This housing closes the gap between a robot's forearm and its roll-axis reducer, 240 mm further forward on the same axis, and holds the gears' oil. At the rear it meets the forearm, 238 mm across with 20 M10 and, at the top, a 10 mm dowel on 216 mm, and a 198 mm gear plate that is centred in the forearm, enters the housing by 14 mm and is screwed to it with six M6 on 185 mm, at 60°, 120°, 195°, 245°, 295° and 345° from the left over the top; at the front it takes a reducer with a 150 mm body and 16 M8 on 170 mm. Inside turn two wheels of 114 mm and two pinions, 44 mm across, 75 mm from the axis and 25° above level on either side, up to 60 mm from the rear face. A 210 kg load hangs 660 mm ahead of the forearm's face, and the reducer twists with 2,900 N m. The screws into the forearm must be reached from the front. A 6 mm pin on top, 23 mm behind the front face, marks the roll axis's zero. Quantity: 300 yearly.

Nearly everything here is round, so the body is a plain tube: ductile iron, sand cast lying down, then faced and bored on the lathe. A core leaves a 172 mm bore.

The outside follows the forearm at 238 mm, which makes the wall 33 mm thick. It needs that, because the 20 long screws run inside it. Their heads lie at the bottom of 17 mm holes, 120 mm deep from the front, with 2.5 mm of wall outside them. At 38 kN each they hold 12,300 N m by friction.

The pinions reach 97 mm from the axis, past the bore's 86 mm radius, so two 47 mm pockets are cut into the wall for them. The gear plate's seat centres the body on the forearm and a dowel clocks it. Oil plugs go in at top and bottom, for filling and draining.

The model, in CadQuery:

```python
"""Wrist body. x points forward and z up; the origin lies on the axis, 445 mm ahead of the rear face."""

import math
import cadquery as cq

PITCH = {6: 1, 8: 1.25}
CLEARANCE = {10: 11}
LEAD_IN = 0.8
DRILL_POINT, LONG_DRILL_POINT = 140, 118

ARM_LENGTH = 1220
ZERO_PIN_D = 6
ZERO_PIN_DEPTH = 8
DOWEL_D = 10
DOWEL_DEPTH = 9
A4_REDUCER_BODY = 150
ARM_FRONT = 775
SHAFT_RADIUS = 2 * (20 + 55) / 2
SHAFT_ANGLES = {"A4": 25, "A5": 155}  # about the forearm, from the left
WRIST_BOLT_CIRCLE = 216
GEAR_PLATE_D = 198
GEAR_PLATE_SUNK = 14
WRIST_REAR, WRIST_FRONT, WRIST_D, WRIST_BORE, WRIST_EDGE = ARM_FRONT - ARM_LENGTH, -205, 238, 172, 14
GEAR_PLATE_FRONT = WRIST_REAR + GEAR_PLATE_SUNK
GEAR_PLATE_BOLT_CIRCLE, GEAR_PLATE_BOLT_ANGLES = 185, (60, 120, 195, 245, 295, 345)


def polar(radius, angle):
    return radius * math.cos(math.radians(angle)), radius * math.sin(math.radians(angle))


def turned(*corners):
    """A solid turned about z, through corners (diameter, z)."""
    points = [(d / 2, z) for d, z in corners]
    return cq.Workplane("XZ").polyline(points).close().revolve(360, (0, 0), (0, 1)).val()


def tip(d, depth, point):
    return 0, depth + d / 2 / math.tan(math.radians(point / 2))


def seat(d, depth):
    """Bored seats with a lead-in."""
    return turned((0, 0), (d + 2 * LEAD_IN, 0), (d, LEAD_IN), (d, depth), (0, depth))


def tapped(d, depth, drilled=None, pitch=None, point=DRILL_POINT):
    pitch = pitch or PITCH[d]
    drilled = drilled or depth + 2.5 * pitch
    core = d - pitch
    return turned((0, 0), (d, 0), (d, depth), (core, depth), (core, drilled), tip(core, drilled, point))


def reamed(d, depth):
    """H7 holes for pins."""
    return turned((0, 0), (d, 0), (d, depth), tip(d, depth, LONG_DRILL_POINT))


def placed(places, tool):
    """The tool at each place, reaching along the workplane's normal."""
    return places.eachpoint(lambda place: tool.moved(place), True)


# each of these workplanes faces into the body
rear = cq.Workplane("YZ", origin=(WRIST_REAR, 0, 0))
gear_plate = cq.Workplane("YZ", origin=(GEAR_PLATE_FRONT, 0, 0))
front = cq.Workplane("ZY", origin=(WRIST_FRONT, 0, 0))

body = rear.circle(WRIST_D / 2).extrude(WRIST_FRONT - WRIST_REAR).faces(">X").edges().fillet(WRIST_EDGE)

neck = A4_REDUCER_BODY - 8
room = (
    cq.Workplane("XY")
    .polyline([
        (WRIST_REAR - 40, 0),
        (WRIST_REAR - 40, WRIST_BORE / 2),
        (WRIST_FRONT - 42, WRIST_BORE / 2),
        (WRIST_FRONT - 27, neck / 2),
        (WRIST_FRONT + 40, neck / 2),
        (WRIST_FRONT + 40, 0),
    ])
    .close()
    .revolve(360, (0, 0), (1, 0))
)
body = body.cut(room)

# gear plate and pinions
body = body.cut(placed(rear, seat(GEAR_PLATE_D, GEAR_PLATE_SUNK)))
pinions = [polar(SHAFT_RADIUS, angle) for angle in SHAFT_ANGLES.values()]
body = body.cut(gear_plate.pushPoints(pinions).circle(47 / 2).extrude(50))
plate_bolts = [polar(GEAR_PLATE_BOLT_CIRCLE / 2, angle) for angle in GEAR_PLATE_BOLT_ANGLES]
body = body.cut(placed(gear_plate.pushPoints(plate_bolts), tapped(6, 14)))

# wrist bolts
body = body.cut(rear.polarArray(WRIST_BOLT_CIRCLE / 2, 9, 360, 20).circle(CLEARANCE[10] / 2).extrude(120))
body = body.cut(front.polarArray(WRIST_BOLT_CIRCLE / 2, 9, 360, 20).circle(17 / 2).extrude(120))

# A4 reducer
body = body.cut(placed(front, seat(A4_REDUCER_BODY, 32)))
body = body.cut(placed(front.polarArray(170 / 2, 11.25, 360, 16), tapped(8, 17)))

# dowel and zero pin
dowel = cq.Workplane("YZ", origin=(WRIST_REAR, 0, WRIST_BOLT_CIRCLE / 2))
body = body.cut(placed(dowel, reamed(DOWEL_D, DOWEL_DEPTH)))
zero_pin = cq.Workplane("YX", origin=(WRIST_FRONT - 23, 0, WRIST_D / 2))
body = body.cut(placed(zero_pin, reamed(ZERO_PIN_D, ZERO_PIN_DEPTH)))

# oil ports, tapped at the mouth for a plug M12x1.5
oil_port = tapped(12, 18, 37, 1.5, LONG_DRILL_POINT)
for plane, z in (("YX", WRIST_D / 2), ("XY", -WRIST_D / 2)):
    body = body.cut(placed(cq.Workplane(plane, origin=(WRIST_REAR + 90, 0, z)), oil_port))

result = body
```
